- Locks a square sliding tube of a gym machine at the chosen height; a hand pulls it out by a knob.
- Datum: the slider's axis. Distances run outward along the pin.
- The slider's wall lies from 14.5 to 17.5 mm and has 11 mm holes. The slider can shift sideways by 0.5 mm.
- A fixed bore of 10.2 mm guides the pin from 20.2 mm outward.
- A spring, 7.8 mm inside and 9.6 mm outside, pushes the pin inward. It sits between 37 mm and a gland whose inner end is at 57.2 mm.
- The gland's bore is 6.2 mm and its outer face is at 76.2 mm. The knob rests there and has an M5 insert 10 mm long.
- Pull: 7 mm, with a positive end.
- Load: 2.2 kN across the pin. 600 a year.

Bending sets the nose: with the slider shifted away, the middle of its wall is 4.7 mm from the mouth of the guiding bore, and 2.2 kN on that lever is 10.3 Nm, or 105 MPa on 10 mm diameter. Normalised C45 steel yields at about 340 MPa, so that holds three times over; shear is only 28 MPa. C45 also resists wear at the hole's edge. The tip rests at 12 mm, 2.5 mm past the inside of the slider's wall. Pulled 7 mm, it clears the wall by 1.5 mm, or 1 mm with the slider shifted toward it. A 0.8 mm chamfer leads it into the next hole.

The nose is 25 mm long, and its back shoulder carries the spring. Behind it a 7.4 mm waist fits inside the spring and ends 7 mm short of the gland, so it stops the pull before the spring is crushed. A 6 mm stem runs through the gland to a shoulder for the knob, then a thread relief and the M5 end.

It is turned in two settings, nose first and then held on the nose for the stem, tumbled and zinc-plated.

CAD program (CadQuery, mm):

```python
"""Plunger. z = 0 is its tip, which rests 12 mm from the slider's axis; z runs outward."""

import cadquery as cq

GUIDE = (44.45, 44.45, 2.5, 5)
GUIDE_HALF = GUIDE[0] / 2
BARREL_LENGTH = 50
GLAND_THREAD = 15
GLAND_HEAD = 4
PIN_TIP, PIN_D, PIN_NOSE, PIN_WAIST_D, PIN_STEM_D, PULL = 12, 10, 25, 7.4, 6, 7
PIN_THREAD, PIN_RELIEF, PIN_CHAMFER = 10, (3.7, 1.6), 0.8
BARREL_END = GUIDE_HALF + BARREL_LENGTH
SPRING_TO = BARREL_END - GLAND_THREAD
KNOB_AT = BARREL_END + GLAND_HEAD
PIN_WAIST_END, PIN_STEM_END = SPRING_TO - PULL - PIN_TIP, KNOB_AT - PIN_TIP


# The spring pushes on the nose; the waist meets the gland at the end of the pull; the knob's insert screws onto the M5 end
result = (
    cq.Workplane("XY")
    .circle(PIN_D / 2).extrude(PIN_NOSE)
    .faces(">Z").workplane().circle(PIN_WAIST_D / 2).extrude(PIN_WAIST_END - PIN_NOSE)
    .faces(">Z").workplane().circle(PIN_STEM_D / 2).extrude(PIN_STEM_END - PIN_WAIST_END)
    .faces(">Z").workplane().circle(PIN_RELIEF[0] / 2).extrude(PIN_RELIEF[1])
    .faces(">Z").workplane().circle(5 / 2).extrude(PIN_THREAD - PIN_RELIEF[1])
    .faces("<Z or >Z").edges().chamfer(PIN_CHAMFER)
)
```
